Each cabinet door hangs on two of these, one above and one below; that is 400 a year. Datum is the hinge axis, door shut: u points into the cabinet, v along the wall away from the door.

The wall is 1.5 thick, with its outer face at u -12 and its edge at v -22. The door begins at v -24.5. Its folded edge, a flat flange from u -9 to 26, is where your part is attached. The flange's end is cut on a slant, from v -24.5 at u -9 to v -41.5 at u 26, to swing past the wall.

A fixed lug, 8 thick, lies against your part, or 1 off it at the lower arm. It has an 8.2 hole on the axis and an 8.6 slot of radius 38 round it, for 8 mm shoulder screws with M6 threads. With the door shut, the stop screw is at (21.8, 31.1). The door opens 90° outward, and someone may then lean on its far edge: 75 N m for each arm. Stay within u 80.

As the door opens, the wall's edge swings into the space between door and hinge axis, so a straight arm would hit it. The arm is a swan neck round a throat that reaches to u 27.5. Fully open, the wall's edge comes to 22, which leaves 5.5.

The neck behind the throat is the weak section, 19.5 wide and 12 thick. Leaning on the open door gives 75,000 / (12 × 19.5² / 6) = 99 MPa there, under half of S235's yield.

The foot runs along the door to v -110. Its long edge stands only 1.5 from the door's sheet, out of a torch's reach, so the weld runs round the foot's end and up its sloping back, 54 mm, and on along the flange's free edge, 36 mm: some 90 mm in all. The flange's slanted end stays bare. The wall's edge passes 1 mm from its tip, but where it lies on the arm there is room for some 30 mm more weld. Both shoulder screws, pivot and stop, go into M6 threads tapped through the 12 mm, two diameters deep.

The arm is flat and alike on both faces, so one laser-cut piece serves above and below, left and right.

CAD program (FreeCAD, mm):

```python
"""Hinge arm. A swan neck about its pivot, whose foot is welded along the door's flange. The skin's edge swings into its throat."""

import math
import FreeCAD as App
import Part
from FreeCAD import Vector


def polar(r, angle):
    return r * math.cos(math.radians(angle)), r * math.sin(math.radians(angle))


SKIN_T = 1.5
DOOR_W = 979
HINGE_AT = (12, DOOR_W / 2 + 22)
HINGE_ARM_T = 12
HINGE_STOP_R = 38
HINGE_STOP_ANGLE = 55


def outline(*corners):
    """A flat face through corners (x, y) or (x, y, radius)."""
    points, runs = [Vector(c[0], c[1], 0) for c in corners], []
    for k, (corner, p) in enumerate(zip(corners, points)):
        back = (points[k - 1] - p).normalize()
        on = (points[(k + 1) % len(points)] - p).normalize()
        size = corner[2] if len(corner) > 2 else 0
        if size:
            half = back.getAngle(on) / 2
            runs.append([
                p + back * (size / math.tan(half)),
                p + (back + on).normalize() * (size / math.sin(half) - size),
                p + on * (size / math.tan(half)),
            ])
        else:
            runs.append([p])
    edges = []
    for run, after in zip(runs, runs[1:] + runs[:1]):
        if len(run) > 1:
            edges.append(Part.Arc(*run).toShape())
        edges.append(Part.LineSegment(run[-1], after[0]).toShape())
    return Part.Face(Part.Wire(edges))


HINGE_SCREWS = [(0, 0), polar(HINGE_STOP_R, HINGE_STOP_ANGLE)]  # the pivot, and the stop that runs in the lug's slot


def hinge_arm_holes():
    """Tapped through; a tapped hole's d is its thread's."""
    d = 6
    return [Part.makeCylinder(d / 2, HINGE_ARM_T, Vector(x, y, -HINGE_ARM_T / 2)) for x, y in HINGE_SCREWS]


face, throat, back = 2 * SKIN_T - HINGE_AT[0], 27.5, 47
profile = outline((face, face, 8), (throat, face, 3), (throat, -throat, 12), (face, -throat), (face, -110), (9, -110), (back, -38, 20), (back, 12, 20), (24, 48, 9), (face, 5, 8))
profile.translate(Vector(0, 0, -HINGE_ARM_T / 2))
arm = profile.extrude(Vector(0, 0, HINGE_ARM_T))
arm = arm.cut(hinge_arm_holes())

result = arm
Part.show(result)
```
